Eight of these clamp a motor's castings and its laminated stack together lengthwise. All distances are from the seat under the head.

- The head sits in a counterbore 9 mm across and 12 mm deep.
- The way through the parts is 5.5 mm in diameter.
- An M5 thread in aluminium starts at 188 mm and ends at 201.5 mm; the hole's full bore ends at 203 mm.
- Tension after tightening: 6 kN. Warming of the aluminium adds up to 1.4 kN.
- It is tightened from the head end with a hexagon key.
- Quantity: 80,000 a year.
- The head is sealed over with liquid sealant; the thread goes in with a thread-locking adhesive.

With the thread starting 188 mm from the seat, a 200 mm screw engages 12 mm, or 2.4 diameters, which suits aluminium, and its tip stays clear of the hole's end. At 80,000 a year it is headed from 23MnB4 wire, thread rolled, and quenched and tempered to class 8.8.

The highest tension is 7.4 kN. Over the M5 thread's 14.2 mm² that is 520 MPa, below the 640 MPa yield.

The shank stays at 4.5 mm, the diameter from which the thread is rolled, so one wire size makes both. It also leaves 0.5 mm all round in the 5.5 mm passage. Only the last 20 mm are threaded. The head is 8.5 mm across and 5 mm high, which fits the counterbore, with a 4 mm hexagon socket.

CAD program (build123d, mm):

```python
"""Tie screw. Class 8.8, longer than any stock screw; its head is that of ISO 4762."""

from build123d import *

TIE_D = 5
TIE_LENGTH = 200
TIE_SHANK, TIE_ROLLED = 4.5, 20  # the shank is left at the thread's pitch diameter
LEAD_IN = 0.5  # chamfer on the tip and on the head's top edge


def lathed(points):
    """The solid of revolution about z of a closed profile of (radius, z)."""
    with BuildPart() as turned:
        with BuildSketch(Plane.XZ):
            Polygon(*points, align=None)
        revolve(axis=Axis.Z)
    return turned.part


SCREW_HEADS = {3: (5.5, 2.5), 4: (7, 3), 5: (8.5, 4)}  # ISO 4762: head and key
TIE_HEAD_D, TIE_KEY = SCREW_HEADS[TIE_D]
TIE_SOCKET = 2.8
TIE_HEAD = [(TIE_SHANK / 2, -0.3), (TIE_SHANK / 2 + 0.3, 0), (TIE_HEAD_D / 2, 0), (TIE_HEAD_D / 2, TIE_D - LEAD_IN), (TIE_HEAD_D / 2 - LEAD_IN, TIE_D), (0, TIE_D)]

end = TIE_ROLLED - TIE_LENGTH
with BuildPart() as screw:
    add(lathed([(0, -TIE_LENGTH), (TIE_D / 2 - LEAD_IN, -TIE_LENGTH), (TIE_D / 2, LEAD_IN - TIE_LENGTH), (TIE_D / 2, end), (TIE_SHANK / 2, end), *TIE_HEAD]))
    with BuildSketch(Plane.XY.offset(TIE_D)):
        RegularPolygon(TIE_KEY / 2, 6, major_radius=False)
    extrude(amount=-TIE_SOCKET, mode=Mode.SUBTRACT)

result = screw.part
```
